- Closes the opening at the back of a robot's base and carries its electrical connections. 300 a year, indoors.
- Datum: centre of the opening, seen from outside. The opening is 158 × 88 mm. The base has M5 threads at ±87 and ±42 mm.
- Outside: a power socket (52 mm shell, 63.5 mm square flange, four M4 screws 49.2 mm apart) and a signal socket (30 mm shell, 42 mm flange, four M3 screws 32 mm apart). An M5 stud takes the site's earth wire; its head, inside, holds the 1 mm thick ring terminal of the robot's own earth lead.
- Inside, within the opening: a battery clamp, 85 × 14 mm, with M3 screws 75 mm apart over a pack of 51 × 29 mm; and a circuit board, 76 × 28 mm, with M3 screws 66 mm apart.
- Seating the power plug pushes with up to 200 N.

Everything inside has to share 158 × 88 mm, so I place that first. The board stands upright at the right, 61 mm from centre, and the battery lies along the bottom. The power socket goes at 48 mm left, 10 up, and the signal socket at 14 right, 16 up. Between clamp and board 2.5 mm remain.

The plate is 190 × 104 mm of 3.04 mm mild steel, laser-cut. Steel lets me tap every thread straight into the sheet: M5 still gets nearly four turns, so no nuts are needed behind. The threads are cut in a jig, and the plate is tumbled and painted, with the threads, the earth stud's contact faces and the rim of the back, where it meets the base, masked. Bare rim on bare iron earths the base; paint there would cut it off from the stud.

The most stressed section runs through the middle of the 53 mm power hole, with 51 mm of plate left. There 200 N bends it with 6.1 N m, or about 77 MPa against 235. The holes are 1 mm larger than the shells, so the screws place the sockets.

CAD program (FreeCAD, mm):

```python
"""Connector plate."""

import FreeCAD as App
import Part
from FreeCAD import Vector

SHEET = 3.04
CLEARANCE = {3: 3.4, 4: 4.5, 5: 5.5, 6: 6.6, 8: 9, 10: 11, 12: 13.5, 16: 18}


class Flanged:
    """A socket or fitting with a square flange, 3 thick, and four screws."""

    def __init__(self, shell, pitch, screw):
        self.shell = shell
        self.pitch = pitch
        self.screw = screw

    @property
    def holes(self):
        return grid(*[(-self.pitch / 2, self.pitch / 2)] * 2)


def grid(xs, ys):
    return [(x, y) for x in xs for y in ys]


POWER_SOCKET = Flanged(52, 49.2, 4)
SIGNAL_SOCKET = Flanged(30, 32, 3)
PANEL_OUTLINE = (-95, 95, -52, 52, 6)
PANEL_BOLTS = grid((-87, 87), (-42, 42))
SOCKETS = [(-48, 10), (14, 16)]
EARTH_BOLT = (-54, -34)  # its outer end is the stud for the site's earth wire
BATTERY = (2, -27)
CLAMP_HOLES = 75
CLAMP_BOLTS = [(BATTERY[0] + x, BATTERY[1]) for x in (-CLAMP_HOLES / 2, CLAMP_HOLES / 2)]
BOARD_HOLES = 66
BOARD = (61, 0)
BOARD_BOLTS = [(BOARD[0], BOARD[1] + y) for y in (-BOARD_HOLES / 2, BOARD_HOLES / 2)]


def drill(points, diameter):
    """Cutters right through the sheet."""
    return [Part.makeCylinder(diameter / 2, SHEET + 2, Vector(x, y, -1)) for x, y in points]


x0, x1, y0, y1, radius = PANEL_OUTLINE
plate = Part.makeBox(x1 - x0, y1 - y0, SHEET, Vector(x0, y0, 0))
corners = [e for e in plate.Edges if e.BoundBox.ZLength > SHEET / 2]
plate = plate.makeFillet(radius, corners)

holes = []
for (x, y), socket in zip(SOCKETS, (POWER_SOCKET, SIGNAL_SOCKET)):
    holes += drill([(x, y)], socket.shell + 1)
    holes += drill([(x + dx, y + dy) for dx, dy in socket.holes], socket.screw)
holes += drill(PANEL_BOLTS, CLEARANCE[5])
holes += drill([EARTH_BOLT], 5)
holes += drill(CLAMP_BOLTS + BOARD_BOLTS, 3)
plate = plate.cut(holes)

result = plate
Part.show(result)
```
